- Drives the toothed belt of a yacht's wheel autopilot, out in spray and salt.
- Belt: AT5, 13 mm wide, 308 N peak pull, both spans together 440 N. It needs 20 teeth.
- Datum: the end of the housing's nose, which tapers from 24.8 mm across at its foot to 24.3; plus is outward. The belt's middle lies at −3.15, close to the bearing inside the nose.
- A fixed belt guide lies behind, its floor at −10.9.
- Shaft: 10 mm across to +0.6, then a taper at 30° to the axis down to 8.4, then two flats 6.4 apart to the end at +12.5, with an M4 thread in it. It floats 0.42 mm lengthwise.
- It carries the belt's outer flange, a steel ring 0.8 thick with a 21.1 mm bore, and beyond that a cap with an M18 × 1 thread.
- Peak torque 4.9 N m. 5,000 a year.

The belt runs over the housing's nose, so the sprocket has to be a cup. I bore it to 25.6 mm, which leaves 0.4 mm round the nose and 1.4 mm of metal under the tooth gaps. Lengthwise it stays 1 mm clear of nose and guide, more than the shaft's float.

Extruded pulley stock in 6063 brings the 20 teeth with it; only sawing, turning and broaching remain. The toothed part is 13.5 mm long for the 13 mm belt. Hard anodising guards it against salt and wear.

An M4 screw draws the hub on the shaft's taper, which centres it. Two broached flats carry the torque: about 1,350 N on each loaded half, 2.7 × 7.8 mm beyond the taper's seat, or 64 MPa on average, which the alloy bears.

The outer flange sits on a 21 mm step, and the step's rim is staked over it, so it needs no screws. Staking cracks the anodised layer there, so the rim then gets a coat of sealant against the salt. Beyond a relief groove, the hub is threaded M18 × 1 for the cap.

The model, in CadQuery:

```python
"""Sprocket. Its z runs outward along the shaft, and the brief's datum, the nose's end, lies at z = 60.7."""

from math import radians, sqrt, tan
import cadquery as cq

RELIEF_W = 2
RELIEF_DEEP = 0.8
TRACK_D = 10
TAPER_Z, TAPER_ANGLE = 61.3, 30  # the shaft's seal track ends in a taper down to 8.4, which leads the seal on (DIN 3760) and seats the sprocket
NOSE_TOP = 60.7
SPROCKET_TEETH, SPROCKET_D, GAP_W, GAP_DEEP, GAP_ANGLE = 20, 30.6, 3.7, 1.1, 50
SPROCKET_Z, FLANGE_Z, HUB_TOP = 50.8, 64.3, 73.5
SPROCKET_GAP = 1  # lengthwise, to nose and belt guide; the shaft floats 0.42 at most
RECESS_D = 25.6
RECESS_Z = NOSE_TOP + SPROCKET_GAP
SEAT_D = 8.5
SEAT_FLATS = 6.5
TAPER_TIP = TAPER_Z + TRACK_D / 2 / tan(radians(TAPER_ANGLE))
FLANGE_T = 0.8
FLANGE_SEAT_D, STAKE_D, STAKE_BORE, STAKE_T = 21, 22.4, 18.6, 0.5  # the seat's rim is staked over the flange, as on any flanged pulley
HUB_D = 18
HUB_RELIEF_Z = FLANGE_Z + 2 * FLANGE_T


def turned(*points):
    """A round piece from its half section (r, z)."""
    return cq.Workplane("XZ").polyline(points).close().revolve(360, (0, 0, 0), (0, 1, 0))


def two_flats(d, across):
    """A round with two flats, which carries torque."""
    return cq.Sketch().circle(d / 2).rect(across, 2 * d, mode="i")


def belt_gap():
    """Corners of one tooth gap on +x."""
    tip_x, root_x, root_w = sqrt(SPROCKET_D**2 - GAP_W**2) / 2, SPROCKET_D / 2 - GAP_DEEP, GAP_W - 2 * GAP_DEEP * tan(radians(GAP_ANGLE / 2))
    return [(tip_x, -GAP_W / 2), (root_x, -root_w / 2), (root_x, root_w / 2), (tip_x, GAP_W / 2)]


teeth = (
    cq.Sketch()
    .circle(SPROCKET_D / 2)
    .parray(0, 0, 360, SPROCKET_TEETH)
    .polygon([(SPROCKET_D, 0), *belt_gap()[::-1], (SPROCKET_D, 0)], mode="s")
    .reset()
)

face = FLANGE_Z + FLANGE_T
r, root_r, seat_r = HUB_D / 2, HUB_D / 2 - RELIEF_DEEP, FLANGE_SEAT_D / 2
hub = turned(
    (0, FLANGE_Z), (seat_r, FLANGE_Z), (seat_r, face),
    (STAKE_D / 2, face), (STAKE_D / 2, face + STAKE_T), (STAKE_BORE / 2, face + STAKE_T), (STAKE_BORE / 2, HUB_RELIEF_Z),
    (root_r, HUB_RELIEF_Z), (root_r, HUB_RELIEF_Z + RELIEF_W), (r, HUB_RELIEF_Z + RELIEF_W),
    (r, HUB_TOP - RELIEF_DEEP), (root_r, HUB_TOP), (0, HUB_TOP),
)

recess = cq.Workplane("XY", origin=(0, 0, SPROCKET_Z)).circle(RECESS_D / 2).extrude(RECESS_Z - SPROCKET_Z)
taper = turned((0, TAPER_Z), (TRACK_D / 2, TAPER_Z), (0, TAPER_TIP))
seat = cq.Workplane("XY", origin=(0, 0, RECESS_Z)).placeSketch(two_flats(SEAT_D, SEAT_FLATS)).extrude(HUB_TOP - RECESS_Z)

result = (
    cq.Workplane("XY", origin=(0, 0, SPROCKET_Z))
    .placeSketch(teeth)
    .extrude(FLANGE_Z - SPROCKET_Z)
    .union(hub)
    .cut(recess)  # it reaches over the housing's nose
    .cut(taper)
    .cut(seat)
)
```
